- One lamp cover round the sides and back of a tabletop robot; it spreads amber light from LEDs shining up from below.
- Datum: centre plane x 0, floor z 0, front −y.
- Body surface: corner axes at x ±15, z 95 and 236; radius 45 at y −54, swelling on an R180 arc to 54.3 at y 3; flat back at y 66 with R10 edge.
- Opening in the shells: from y −27.75 back, z 82.75 to 257.75, corners R10.25 below and R22.25 above.
- Side shells: grooves from z 118 to 229, between 2.4 and 4.5 inside the surface, bottom at y −30.75.
- Crown: ten props 4.5 inside the surface, down to z 257.5.
- Below z 115 the shell behind lies 4 inside the surface.
- Chassis floor, z 117: 2.9 mm screws at (±54.5, −21.5) and (±42, 52), in cones 6 to 5 across, 1 high.
- Squeeze: 20 N on a flank at y 0, z 182.
- Ten yearly.

The cover has to diffuse light, wrap three sides in one piece and need no mould, so it is printed upright in opal resin and left unpainted. The skin is 2 mm thick and stands about 0.3 mm proud of the body at its front edges, and more toward the back.

A squeeze would push a plain edge inward. A tongue 3 mm wide and 1.6 thick therefore runs up both front edges and over the top, where grooves and props catch it from behind. It has 0.25 mm of play on each face and starts above z 118. Below that only the thin skin continues, because the shell behind leaves 4 mm. The tongue's top edge is bevelled across the back to find its way behind the crown's wall.

Four lugs, 3 mm thick, take the screws. Their conical seats have 0.05 mm of play on the floor's cones, so the cover centres itself before it is tightened.

The model, in CadQuery:

```python
"""Shade."""

import math
import cadquery as cq

FACE_Y = -54
BACK_Y, BACK_R = 66, 10  # flat back and its edge radius
CORNER_X, LOW_Z, HIGH_Z, CORNER_R = 15, 95, 236, 45  # the four corner axes; radius at the face
MID_Z = (LOW_Z + HIGH_Z) / 2
APEX_Y, ARC_R = 3, 180
LOW_SEAM = 115
WALL, GAP = 2.4, 0.25  # shell wall, and play between printed pieces
FAR = 400  # length of a cut that goes right through
SHADE_Y, SHADE_LOW, SHADE_HIGH = -27.5, 83, 257.5
SHADE_LOW_R, SHADE_HIGH_R = 10, 22
SHADE_APEX_Y, SHADE_PROUD, SHADE_T = 5.5, 0.7, 2
TONGUE, TONGUE_T, TONGUE_LEAD, SHADE_LUG_T = 3, 1.6, 0.8, 3
BIG_CLEAR = 3.3
BIG_BOSS = 8
SPIGOT_R, SPIGOT_H, SPIGOT_PLAY = 3, 1, 0.05  # cones that centre chassis and shade on the floor screws' bosses
FLOOR_T = 2
FLOOR_TOP = LOW_SEAM + FLOOR_T
FLOOR_SCREWS = [(side * x, y) for x, y in ((54.5, -21.5), (42, 52)) for side in (1, -1)]


def block(x0, x1, y0, y1, z0, z1):
    return cq.Workplane("XY").box(x1 - x0, y1 - y0, z1 - z0, centered=False).translate((x0, y0, z0))


def spigot(play=0):
    """The cone round a floor screw, or with play its seat."""
    return cq.Solid.makeCone(SPIGOT_R + play, SPIGOT_R - SPIGOT_H / 2, SPIGOT_H + 2 * play)


def skin_radius(y, inset=0, apex=APEX_Y):
    """From a corner axis to the skin, moved in by inset."""
    return CORNER_R - math.sqrt(ARC_R**2 - (APEX_Y - FACE_Y) ** 2) + math.sqrt((ARC_R - inset) ** 2 - (y - apex) ** 2)


def profile(inset=0, apex=APEX_Y, front=FACE_Y):
    """Half of the body's plan, x measured from a corner axis."""
    back = BACK_Y - inset
    radius = lambda y: skin_radius(y, inset, apex)
    outline = (
        cq.Workplane("XY")
        .moveTo(radius(front), front)
        .lineTo(0, front)
        .lineTo(0, back)
        .lineTo(radius(back), back)
        .threePointArc((radius(apex), apex), (radius(front), front))
        .close()
    )
    half = cq.Face.makeFromWires(outline.val())
    corner = cq.Workplane(obj=half).vertices(">Y").vertices(">X").vals()
    return half.fillet2D(BACK_R - inset, corner)


def barrel(inset=0, apex=APEX_Y, front=FACE_Y):
    """The whole body as one solid, its surface moved in by inset."""
    half = profile(inset, apex, front)
    side_plane = cq.Workplane("XY", origin=(CORNER_X, 0, HIGH_Z))
    roof_plane = cq.Workplane("ZY", origin=(CORNER_X, 0, HIGH_Z))
    side = half.moved(side_plane.plane.location)
    roof = half.moved(roof_plane.plane.location)
    return (
        side_plane.newObject([side])
        .revolve(90, (0, 0, 0), (0, -1, 0))
        .union(side_plane.newObject([side]).extrude(MID_Z - HIGH_Z))
        .union(roof_plane.newObject([roof]).extrude(CORNER_X))
        .union(block(0, CORNER_X, front, BACK_Y - inset, MID_Z, HIGH_Z))
        .mirror("YZ", union=True)
        .mirror("XY", (0, 0, MID_Z), union=True)
    )


def shade_window(grow=0):
    """All that lies within the shade's edge, seen from the side."""
    y = SHADE_Y - grow
    return (
        block(-FAR / 2, FAR / 2, y, y + FAR, SHADE_LOW - grow, SHADE_HIGH + grow)
        .edges("|X and <Y and <Z")
        .fillet(SHADE_LOW_R + grow)
        .edges("|X and <Y and >Z")
        .fillet(SHADE_HIGH_R + grow)
    )


outside, inside = barrel(-SHADE_PROUD, SHADE_APEX_Y), barrel(SHADE_T - SHADE_PROUD, SHADE_APEX_Y)
below = block(-FAR, FAR, -FAR, FAR, 0, FLOOR_TOP + 1)
shade = outside.intersect(shade_window())
# A tongue along the edge runs behind the crown and the side shells
shade = (
    shade.union(barrel(WALL + GAP).intersect(shade_window(TONGUE)).cut(below))
    .cut(inside.intersect(shade_window(-TONGUE).union(below)))
    .cut(barrel(WALL + GAP + TONGUE_T))
)
# Its lead-in across the back; at the sides the crown's dome closes in on it
y, z = BACK_Y - WALL - GAP, SHADE_HIGH + TONGUE
shade = shade.cut(
    cq.Workplane("YZ")
    .polyline([(y, z), (y - TONGUE_LEAD, z), (y, z - 2 * TONGUE_LEAD)])
    .close()
    .extrude(FAR / 2, both=True)
)

lug = (
    cq.Workplane("XY")
    .box(20, BIG_BOSS, SHADE_LUG_T, centered=(False, True, False))
    .union(cq.Workplane("XY").circle(BIG_BOSS / 2).extrude(SHADE_LUG_T))
    .cut(cq.Workplane("XY").circle(BIG_CLEAR / 2).extrude(SHADE_LUG_T))
)
lug_limit = barrel(SHADE_T / 2 - SHADE_PROUD, SHADE_APEX_Y)
for x, y in FLOOR_SCREWS:
    angle = 90 - math.copysign(90 if y < 0 else 45, x)
    placed = lug.rotate((0, 0, 0), (0, 0, 1), angle).translate((x, y, FLOOR_TOP))
    shade = shade.union(placed.intersect(lug_limit))
for x, y in FLOOR_SCREWS:
    shade = shade.cut(cq.Workplane(obj=spigot(SPIGOT_PLAY)).translate((x, y, FLOOR_TOP)))

result = shade
```
